- Frames a cooling vent in the side of a drone's boom, and protects the edge of the hole in a thin plastic shell.
- Datum: the vent's centre. The vent is round, 12 mm across, and must stay fully open.
- The shell is 1.4 mm thick. Its side is gently curved, upright, and about 69 mm high.
- Smooth surface is free for 35 mm ahead of the vent, 60 mm behind, and 18 mm up and down. Further ahead the shell bulges round a motor.
- It sits in the airflow, so it should stand out as little as possible.
- No load except handling; rain, sun, and warm air from a motor controller.
- One for each aircraft, 60 a year.

This small plate must lie close on a curved surface. At 60 a year a mould isn't worth it, and a flat sheet would spring away from the shell along its upper edge. I print it in nylon powder, with the shell's own curve on its back and 0.15 mm left for adhesive.

It is 1 mm thick. Round the vent that brings the wall from 1.4 to about 2.5 mm with the adhesive, yet it hardly stands out in the airflow.

The plate measures 64 × 26 mm, with corners of 4 mm radius so that none lifts. It reaches 18 mm ahead of the vent's centre and 46 mm behind, and so ends before the bulge round the motor. Above and below the hole there are 7 mm to bond.

Its own hole is 12 mm, the same as the shell's, so it takes nothing from the air as long as the two lie in line. Half a millimetre off would cover about 5% of the vent, so a greased 12 mm plug stands in both holes while the adhesive sets. It is painted like the boom.

The part in build123d (millimetres):

```python
"""Right vent cover. x runs aft from the aircraft's nose; y (outward) and z (up) start on the boom's axis. The vent's centre is at x = 1414, z = -3."""

import math
from bisect import bisect
from functools import cache
from itertools import accumulate
from build123d import *

RIGHT, LEFT = SIDES = (1, -1)
FIT = 0.15  # adhesive under the cover
SKIRT_DRAFT = 0.15  # slope of a mould's wall beyond the trim line
BOOM_LEAN = 0.04
MOTOR_X, SKIRT_R, SKIRT_TOP, SKIRT_END, SKIRT_FLARE = (165, 1283), 40, -20, -53, 0.6
STUB_REAR = 1002
CONE_X = 1655
VENT_X = (1414, 1448)
VENT_Z = -3
VENT_COVER, VENT_COVER_X = (64, 26, 1), 1428  # round the outboard vent
BOOM = [  # x, bottom, top, half width, fullness
    (82, -30, -24, 3, 2), (85, -35, -19, 8, 2), (93, -41, -13, 15, 2), (118, -48, -1, 31, 2.1), (165, -51, 12, 44, 2.3),
    (210, -50, 19, 38, 2.6), (260, -50, 21, 28, 3), (320, -50, 23, 26, 3.4), (375, -43, 26, 25, 3.5), (440, -31, 28, 24, 3.5),
    (520, -30, 31, 24, 3.5), (630, -33, 31, 24, 3.5), (820, -35, 31, 24, 3.5), (1000, -38, 28, 24, 3.5), (1120, -42, 26, 25, 3.5),
    (1195, -45, 26, 26, 3.4), (1243, -47, 29, 39, 3.1), (1283, -47, 33, 47, 3), (1323, -46, 30, 39, 3.1), (1375, -43, 27, 26, 3.4),
    (1450, -41, 27, 25, 3.5), (1540, -31, 27, 24, 3.3), (1600, -28, 27, 24, 3), (1680, -33, 26, 24, 2.7), (1780, -38, 26, 24, 2.4),
    (1880, -35, 27, 24, 2.2), (1928, -31, 27, 23, 2.1), (1950, -23, 19, 16, 2), (1959, -13, 9, 9, 2), (1962, -5, 1, 3, 2)]
CUT = Mode.SUBTRACT
KEEP = Mode.INTERSECT


def handed(part, side):
    """The piece as given, or for LEFT its mirror image."""
    with BuildPart() as piece:
        add(part)
        if side == LEFT:
            mirror(about=Plane.XZ, mode=Mode.REPLACE)
    return piece.part


def eased(rows, step):
    """Rows at even steps, on curves that pass through the given ones and never overshoot them."""
    steps = [math.hypot(b[0] - a[0], max(abs(v - u) for u, v in zip(a[1:], b[1:]))) for a, b in zip(rows, rows[1:])]
    rates = [[(v - u) / h for u, v in zip(a, b)] for a, b, h in zip(rows, rows[1:], steps)]
    slopes = [rates[0], *([2 * p * q / (p + q) if p * q > 0 else 0 for p, q in zip(a, b)] for a, b in zip(rates, rates[1:])), rates[-1]]
    run, count, out = [0, *accumulate(steps)], round(sum(steps) / step), []
    for i in range(count + 1):
        s = run[-1] * i / count
        k = min(bisect(run, s) - 1, len(steps) - 1)
        t, h = (s - run[k]) / steps[k], steps[k]
        out.append([(1 + 2 * t) * (1 - t) ** 2 * a + t * (1 - t) ** 2 * h * p + t * t * (3 - 2 * t) * b + t * t * (t - 1) * h * q
                    for a, b, p, q in zip(rows[k], rows[k + 1], slopes[k], slopes[k + 1])])
    return out


def arch(x, y0, y1, base, crown, n, lean, count=12):
    """Half a section at x, from y0 over the crown to y1. n: 2 an ellipse, 4 nearly square; its sides lean in from the base."""
    middle, half, fine = (y0 + y1) / 2, (y1 - y0) / 2, []
    lean = min(lean * abs(crown - base), 0.4 * half)
    for k in range(401):
        t = math.pi * k / 400
        r = math.sin(t) ** (2 / n) if 0 < k < 400 else 0
        fine.append(complex(middle - (half - lean * r) * math.copysign(abs(math.cos(t)) ** (2 / n), math.cos(t)), base + (crown - base) * r))
    run = [0, *accumulate(abs(b - a) for a, b in zip(fine, fine[1:]))]
    spots = [(bisect(run, s := run[-1] * k / count) - 1, s) for k in range(1, count)]
    even = [fine[0], *(fine[i] + (fine[i + 1] - fine[i]) * (s - run[i]) / (run[i + 1] - run[i]) for i, s in spots), fine[-1]]
    return [Vector(x, p.real, p.imag) for p in even]


def inset(grid, depth):
    """The grid moved inward by depth. Its first and last sections stay flat."""
    def way(line, k):
        if len(line) == 2:
            return line[1] - line[0]
        return line[1] * 4 - line[0] * 3 - line[2] if k == 0 else line[k] * 3 - line[k - 1] * 4 + line[k - 2] if k == len(line) - 1 else line[k + 1] - line[k - 1]

    normals = [[way(row, j).cross(way([r[j] for r in grid], i)).normalized() for j in range(len(row))] for i, row in enumerate(grid)]
    row, j = grid[len(grid) // 2], len(grid[0]) // 2
    sign = math.copysign(depth, normals[len(grid) // 2][j].dot((row[0] + row[-1]) / 2 - row[j]))
    out = [[p + n * sign for p, n in zip(row, ways)] for row, ways in zip(grid, normals)]
    for i in (0, -1):
        across = (grid[i][j] - grid[i][0]).cross(grid[i][-1] - grid[i][0]).normalized()
        out[i] = [p + across * (out[i][j] - p).dot(across) for p in out[i]]
    return out


def curve(points):
    return Edge.make_spline(points, parameters=list(range(len(points))))


def half_body(grid, floor):
    """The solid under a grid of half sections, with a drafted skirt that runs on to z = floor."""
    wires = []
    for row in grid:
        out = Vector((row[-1] - row[0]).X, (row[-1] - row[0]).Y, 0).normalized() * SKIRT_DRAFT
        feet = [Vector(p.X, p.Y, floor) + out * (way * abs(floor - p.Z)) for p, way in ((row[-1], 1), (row[0], -1))]
        wires.append(Wire([curve(row), Edge.make_line(row[-1], feet[0]), Edge.make_line(*feet), Edge.make_line(feet[1], row[0])]))
    return Solid.make_loft(wires, ruled=len(grid) == 2)


SIDEWAYS = Rot(90, 0, 0)  # turns a half body with its crown along z into the left half of a boom


@cache
def boom_rows():
    rows = eased(BOOM, 5)
    return [r for k, r in enumerate(rows) if min(k, len(rows) - 1 - k) in (0, 1, 2, 4, 7, 11) or 11 < k < len(rows) - 15 and k % 4 == 3]


def boom_grid(x0, x1, face=1):
    return [arch(x, z0, z1, 0, face * w, n, BOOM_LEAN) for x, z0, z1, w, n in boom_rows() if x0 - 42 < x < x1 + 42]


def boom_half(x0, x1, depth=0, floor=-20):
    """The left half of a boom from x0 to x1, with the skirt round its motor."""
    x = min(MOTOR_X, key=lambda m: abs(m - (x0 + x1) / 2))
    levels = [(z, SKIRT_R + SKIRT_FLARE * (z - SKIRT_END) - depth * math.hypot(1, SKIRT_FLARE)) for z in (SKIRT_TOP - depth, SKIRT_END - 12 - depth)]
    skirt = [arch(-z, -length, length, 0, SKIRT_R - depth, 2, BOOM_LEAN) for z, length in levels]
    grid = inset(boom_grid(x0, x1), depth) if depth else boom_grid(x0, x1)
    return SIDEWAYS * half_body(grid, floor - 2 * depth).fuse(Pos(x, 0, 0) * Rot(0, 0, -90) * half_body(skirt, floor - 1 - 2 * depth))


REAR_SHELL = (STUB_REAR + FIT, CONE_X - FIT)


def vent(inboard):
    """The rear controller's vent, as (x, z): three slots inboard, one round hole outboard."""
    with BuildSketch() as holes:
        with Locations((VENT_X[inboard], VENT_Z)):
            if inboard:
                with GridLocations(21, 0, 3, 1):
                    SlotOverall(20, 9, rotation=90)
            else:
                Circle(6)
    return holes.sketch


@cache
def make_vent_cover(side):
    """Bonded on the outer shell, round its vent."""
    length, height, thick = VENT_COVER
    with BuildPart() as cover:
        with BuildSketch(Plane.XZ):
            with Locations((VENT_COVER_X, VENT_Z)):
                RectangleRounded(length, height, 4)
            add(vent(False), mode=CUT)
        extrude(amount=50)
        add(Pos(0, -FIT - thick, 0) * boom_half(*REAR_SHELL), mode=KEEP)
        add(Pos(0, -FIT, 0) * boom_half(*REAR_SHELL), mode=CUT)
    return handed(cover.part, -side)


result = make_vent_cover(RIGHT)
```
